A mower's cutting motor moves up and down through an opening in a sealed chassis. The gap round it has to stay closed against splashed water, grass juice and clippings, at every height.

- Datum: the carrier's underside at mid-travel, on the cutter's axis. The carrier moves 20 mm up and 20 mm down.
- Lower end: a clamp plate 68 mm across stops 1.2 mm under the datum, round a 50 mm boss.
- Upper end: the chassis has a round rim, 92 mm inside and 98 mm outside, 47 mm above the datum. A plate with a 69.4 mm hole is screwed down 1.2 mm above it.
- Between them stands the carrier's cup, up to 66.4 mm across. Outside is the chassis well, 92 mm across at its narrowest.
- The height motor is small, so the seal may add little force.
- Outdoors, for years.
- Quantity: 20,000 a year.

With 40 mm of stroke in so narrow a ring, a sliding seal would wear on grit. A folded sleeve has no rubbing lip. EPDM stands weather and water, and pressing it round a core lets the finished folds be stripped off.

Four folds run between radii of 35 and 43.4 mm inside. Their flanks add up to 80 mm, while the folded length is 63 mm with the carrier fully down, so the rubber unfolds and hardly stretches. The wall is about 1 mm thick, which keeps the force low. At mid-travel the sleeve stands about 2 mm off the cup and 0.8 mm off the well. Rubbing when fully squeezed is to be tested.

The lower lip is 1.5 mm thick and is clamped to 1.2. The upper lip is only 0.9 mm, with a narrow bead 0.8 mm high over the rim. The plate presses that bead down by 0.5 mm, so it seals on a line and needs less force than a flat lip.

The model, in FreeCAD:

```python
"""Cutting bellows, on the cutter's axis. Z runs up from the ground: the datum, the carrier's underside at mid-travel, is at Z = 68."""

import FreeCAD as App
import Part
from FreeCAD import Vector

CUT_Z = 40


def revolved(*profile):
    """A solid of revolution about Z from (radius, height) corners."""
    points = [Vector(r, 0, z) for r, z in profile]
    face = Part.Face(Part.makePolygon(points + points[:1]))
    return face.revolve(Vector(0, 0, 0), Vector(0, 0, 1), 360)


WALL = 3
WELL_R = 46
WELL_TOP = 115
GUIDE_BASE_Z = 116.2


def folds(low, high, inner, outer, count):
    """The corners of a bellows' wall, from its foot to its head."""
    return [(outer if k % 2 else inner, low + (high - low) * k / (2 * count)) for k in range(2 * count + 1)]


CUP_Z = CUT_Z + 28
LIP_T = 1.2
LIP_SQUEEZE = 0.3
UPPER_LIP_T, LIP_BEAD, BEAD_SQUEEZE = 0.9, (1.1, 0.3), 0.5  # a narrow bead presses its upper lip onto the well's rim: width at root and tip


def bellows_lines():
    """The cutting bellows' inside and outside, from the lower lip to the upper."""
    low, wall = CUP_Z - LIP_T, 1.2
    high, crest, bead_r, (root, tip) = WELL_TOP + UPPER_LIP_T, GUIDE_BASE_Z + BEAD_SQUEEZE, WELL_R + WALL / 2, LIP_BEAD
    bead = [(bead_r - root / 2, high), (bead_r - tip / 2, crest), (bead_r + tip / 2, crest), (bead_r + root / 2, high)]
    middle = folds(CUP_Z + 2, WELL_TOP - 2, 35, 43.4, 4)
    return ([(25.2, CUP_Z + LIP_SQUEEZE), (34, CUP_Z + LIP_SQUEEZE), *middle, (36, high), *bead, (WELL_R + 6, high)],
            [(25.2, low), (34.8, low), *((r + wall + 0.6, z) for r, z in middle), (37.6, WELL_TOP), (WELL_R + 6, WELL_TOP)])


inside, outside = bellows_lines()
bellows = revolved(*inside, *outside[::-1])

result = bellows
Part.show(result)
```
